On a gantry robot that moves ICs into trays, an energy chain runs beside the front-to-back axis, and its moving end must be tied to the saddle which that axis carries. Measured across from the chain's centre line and up from the saddle's top, the chain's end piece sits 15.2 mm up, is 48 mm wide with a floor 16 mm long, and has two 4.5 mm holes at ±14 mm; the saddle, 8 mm thick, begins at 72 mm and has M4 threads at 80 and 98 mm, all on one line 8 mm from its rear edge. Allow 10 N of weight and 5 N along the travel, for 1 kg of chain and cables at 5 m/s², indoors at 10 to 40 °C; 60 are needed a year.

The chain's end stands out beside the saddle and 15.2 mm above it, so a straight bar of that thickness bridges both distances without a bend or a spacer. It is milled from 6061-T6 flat bar and anodised.

- **Length, 130 mm:** it runs from the outer edge of the chain's end piece to 8 mm past the second saddle screw.
- **Width, 16 mm:** this matches the end piece's floor and finishes flush with the saddle's rear edge.
- **Chain end:** two M4 threads go right through, so the chain is screwed on from above without nuts.
- **Saddle end:** deep counterbores leave 5 mm under the screw heads. An M4 x 12 screw then has 7 mm of thread in the 8 mm saddle.

Strength doesn't decide the section. At the first counterbore, 10 N x 80 mm on the 8.5 mm of width left beside it gives 800 / (8.5 x 15.2² / 6) = 2.4 MPa.

The model, in CadQuery:

```python
"""X tow arm; its origin is on its top, under the middle of the chain's end piece, so the saddle's top lies at z = -15.2."""

import math
import cadquery as cq

CLEAR = {2.5: 2.9, 3: 3.4, 4: 4.5, 5: 5.5, 6: 6.6, 8: 9}
COUNTERBORE = {2.5: 5, 3: 6, 4: 7.5, 5: 9.5, 6: 11, 8: 14}
BEAM_TOP = 968
PAD_T = 6
TABLE = 56
SADDLE_T = 8
SADDLE_Z = BEAM_TOP + PAD_T + TABLE
SADDLE_TOP = SADDLE_Z + SADDLE_T
LINK = dict(pitch=15, high=18, wide=48, bolts=[(20, -14), (20, 14)])
CHAIN_LIFT = 0.3
X_TROUGH_FLOOR = 938
X_CHAIN = dict(start=(-120, 320, X_TROUGH_FLOOR + CHAIN_LIFT + LINK["high"] / 2), lying=31, bend=12, links=52)
TOW_BOLTS = (-40, -22)


def chain_angles(chain):
    """How far each link is turned up from the trough."""
    return [min(max(180 / chain["bend"] * (n - chain["lying"] + 0.5), 0), 180) for n in range(chain["links"])]


# The chain runs along y, so its moving end keeps the x of its start
tow_x = X_CHAIN["start"][0]
rise = LINK["pitch"] * sum(math.sin(math.radians(angle)) for angle in chain_angles(X_CHAIN))
tow_z = X_CHAIN["start"][2] + rise - LINK["high"] / 2

high = tow_z - SADDLE_TOP
left, right = -LINK["wide"] / 2, TOW_BOLTS[1] + 8 - tow_x

arm = (
    cq.Workplane("XY")
    .box(right - left, 16, high, centered=(False, True, False))
    .translate((left, 0, -high))
    .edges("|Z")
    .fillet(2)
)
arm = (
    arm.faces(">Z")
    .workplane(origin=(0, 0, 0))
    .pushPoints([(v, 0) for _, v in LINK["bolts"]])
    .hole(4)
)
# Holes for cap screws that leave 5 under the head
arm = (
    arm.faces(">Z")
    .workplane(origin=(0, 0, 0))
    .pushPoints([(x - tow_x, 0) for x in TOW_BOLTS])
    .cboreHole(CLEAR[4], COUNTERBORE[4], high - 5)
)

result = arm
```
